When the pump is stopped, its energy goes into a resistor, 80 W for minutes on end. This part carries the resistor and sheds its heat. A thermal cut-out on it trips at 140 °C, so braking in a 40 °C room must stay well below that. The air hardly moves: 0.2 to 0.5 m/s. 500 a year.

In mm from the case's lower left rear corner (x right, y forward), z from this part's underside:

- four M3 spacers below, 4.2 across, at x 21 and 117, y 287 and 453
- resistor, 60 × 135 × 30, M4 fixings at x 62, y 295 and 445
- cut-out, 20 across, M3 at x 106, y 358 and 382
- cable clip, M4 at x 99, y 318
- a beam overhead at z 65

Room: x 5 to 145, y 262 to 470. The case floor is 18.5 below.

Aluminium spreads the heat to the edges and to the cut-out. I use 3 mm 5052-H32, laser-cut and folded.

Flat, a 110 × 180 mm plate and the resistor show about 0.051 m². In slow air, at 12 W/m²K with radiation, 80 W would lift them by 130 K, to 170 °C, and the cut-out would trip on every long stop. So I fold both long edges up into fins, 146 mm long and 60 mm high, 5 mm under the beam. That brings the surface to about 0.085 m². Bare aluminium hardly radiates: at about 8 W/m²K it would rise by 118 K, to 158 °C, and still trip the cut-out. So the plate is black anodised before the studs and nuts are pressed in, and masked on both faces round the spacer holes to keep it earthed. Its 0.065 m² then sheds 12 W/m²K, and the resistor's bare 0.020 m² still 8. Together that is 0.94 W/K, so 80 W lift them by 85 K, to about 125 °C. It should be confirmed hot.

The fins stop 17 mm short of each end, which leaves flat tongues for the four spacer screws. Slots 3 mm wide with round ends part the tongues from the bends. The spacer screws' holes are 3.4 mm, which gives the 4.2 mm spacers a seat 0.4 mm wide. At 4 mm, like the studs' holes, they would leave only 0.1 mm, and the plate could slip down over the spacers. The inside radius is 4 mm, since this alloy cracks in a tight bend. Resistor and clip get pressed-in M4 studs, and the cut-out M3 nuts.

CAD program (CadQuery, mm):

```python
"""Brake plate, black anodised but for the seats round the spacer holes."""

import cadquery as cq

CLINCH_HOLE = {3: 4.2, 4: 5.4}
CLEAR = {3: 3.4, 4: 4.5}  # the 4.2 mm spacers need a seat round the screw
PLATE = 3
THERMOSTAT_PITCH = 24
BRAKE_PLATE, BRAKE_PLATE_SIZE = (69, 370), (110, 180)  # in the air stream, clear of the floor
BRAKE_FIN_L, BRAKE_FIN_H, BRAKE_BEND = 146, 60, 4  # the long edges fold up between the screws and under the beam; inside radius
RESISTOR = (62, BRAKE_PLATE[1])
RESISTOR_PITCH = 150
CUT_OUT = (106, BRAKE_PLATE[1])
BRAKE_POSTS = [(BRAKE_PLATE[0] + s * 48, BRAKE_PLATE[1] + t * 83) for s in (-1, 1) for t in (-1, 1)]
RESISTOR_STUDS = [(RESISTOR[0], RESISTOR[1] + s * RESISTOR_PITCH / 2) for s in (-1, 1)]
BRAKE_CLIP = (99, 318, -90)

ears = [(CUT_OUT[0], CUT_OUT[1] + s * THERMOSTAT_PITCH / 2) for s in (-1, 1)]
width, outer = BRAKE_PLATE_SIZE[0], BRAKE_BEND + PLATE
base = cq.Workplane("XY", origin=(*BRAKE_PLATE, 0))

# bend reliefs
reliefs = (
    base.rarray(width, BRAKE_FIN_L + PLATE, 2, 2)
    .slot2D(2 * (outer + PLATE), PLATE)
    .extrude(PLATE)
)
ends = (
    base.rect(*BRAKE_PLATE_SIZE)
    .extrude(PLATE)
    .edges("|Z")
    .fillet(4)
    .cut(base.rect(width, BRAKE_FIN_L).extrude(PLATE))
    .cut(reliefs)
)

channel = (
    base.rect(width, BRAKE_FIN_L)
    .extrude(BRAKE_FIN_H)
    .faces("<Z")
    .edges("|Y")
    .fillet(outer)
)
inside = (
    base.workplane(offset=PLATE)
    .rect(width - 2 * PLATE, BRAKE_FIN_L)
    .extrude(BRAKE_FIN_H)
    .faces("<Z")
    .edges("|Y")
    .fillet(BRAKE_BEND)
)
plate = channel.cut(inside).union(ends)

for places, d in ((BRAKE_POSTS, CLEAR[3]), (RESISTOR_STUDS + [BRAKE_CLIP[:2]], 4), (ears, CLINCH_HOLE[3])):
    plate = plate.cut(cq.Workplane("XY").pushPoints(places).circle(d / 2).extrude(PLATE))

result = plate
```
